A small printed link has to swing about 5° to and fro beside a plastic lug without ever being clamped by the screw that holds it, and this part is what it swings on. Taking the lug's face as datum, an M2 × 8 pan-head screw, its head 4 mm across, comes in from the link's side and must have 4 mm of its length in the lug; the link has a 3.0 mm reamed bore and is 3.3 mm thick under the screw's head. The screw clamps with about 80 N, and the link tries to tip the joint with up to 55 N mm. Dry indoor use with a film of grease; 60 a year.

Clamping force has to pass the link by, so I make a sleeve that is longer than the link is thick. The journal is 3.5 mm against 3.3, which leaves 0.2 mm of end play. Its 2.97 mm diameter runs in the 3.0 mm bore.

A flange 5 mm across and 0.5 mm thick sits on the lug. It spreads 80 N over 16 mm², 5 MPa on the plastic. It would tip only at 80 × 2.5 = 200 N mm, well over the 55 that the link applies. Journal and flange add up to 4 mm, so the 8 mm screw keeps 4 mm for the lug. The bore is 2.1 mm, a close pass for M2.

It is turned in 303 stainless, which cuts cleanly at this size. Journal, flange face and bore come from one chucking, so the length that sets the play holds.

CAD program (CadQuery, mm):

```python
"""Hinge post. Origin on the flange's face that the link runs against: the journal above, the flange below."""

import cadquery as cq

LEAD_IN = 0.2
LINK_T = 3.9
HEAD_SEAT_H = 0.6
PIVOT_D, PIVOT_PLAY, END_PLAY = 3.0, 0.03, 0.2  # the link's reamed bore, and the play round and along it
FLANGE_D, FLANGE_T = 5.0, 0.5
JOURNAL_L = LINK_T - HEAD_SEAT_H + END_PLAY
SCREW_WAY_D = 2.1

post = (
    cq.Workplane("XY")
    .circle((PIVOT_D - PIVOT_PLAY) / 2)
    .extrude(JOURNAL_L)
    .faces(">Z")
    .edges()
    .chamfer(LEAD_IN / 2)
    .faces("<Z")
    .workplane()
    .circle(FLANGE_D / 2)
    .extrude(FLANGE_T)
    .faces("<Z")
    .workplane()
    .hole(SCREW_WAY_D)
)

result = post
```
